Please draw the foot of a welded robot pedestal, 400 a year.

A pipe 219 across with a 6 mm wall stands on its middle. Four upright ribs, 9.5 thick, run out along the diagonals to 223 mm from the centre. Pipe and ribs are welded on with 6 mm fillets.

Four M16 anchors on a 356 mm square hold it to a concrete floor, under washers 40 across. They are set on site, so expect them to be a few millimetres out.

When its arm brakes hardest, the robot tips the pedestal with 3.3 kN m, from any direction. The robot and pedestal weigh about 250 kg. The foot must stay within 460 mm square. Dry workshop floor.

Tipping across a diagonal is the worst case, since one anchor then does most of the work: 3.3 kN m over 2 × 252 mm is 6.5 kN. The ribs end 29 mm short of the anchor centres, so the plate bends over that length only. Spread over about 100 mm of 15.88 plate, the stress is 6,500 × 29 / (100 × 15.88²/6) = 45 MPa. That is low for S235, and the thickness also keeps the plate flat under the welds.

I laser cut it 410 square with 8 mm corners. That leaves 27 mm from anchor centre to edge.

The anchor holes are 24, which forgives 4 mm either way, and the washers still cover them. Toward the pipe there is less room: the weld round a rib's end reaches 223 + 6 = 229 mm from the centre, and the washer's edge stands at 252 − 20 = 232 mm. Where an anchor is more than 3 mm in, grind a 2 mm flat on its washer, so that it lies on the plate and not on the weld.

A 120 hole in the middle lies inside the pipe, where the plate does little, and takes out 1.4 kg. The plate is painted after welding.

The model, in CadQuery:

```python
"""Floor plate."""

import cadquery as cq

FLOOR_T = 15.88

result = (
    cq.Workplane("XY")
    .box(410, 410, FLOOR_T, centered=(True, True, False))
    .edges("|Z")
    .fillet(8)
    .faces(">Z")
    .workplane(origin=(0, 0, 0))
    .rect(356, 356, forConstruction=True)
    .vertices()
    .hole(24)
    .faces(">Z")
    .workplane(origin=(0, 0, 0))
    .hole(120)
)
```
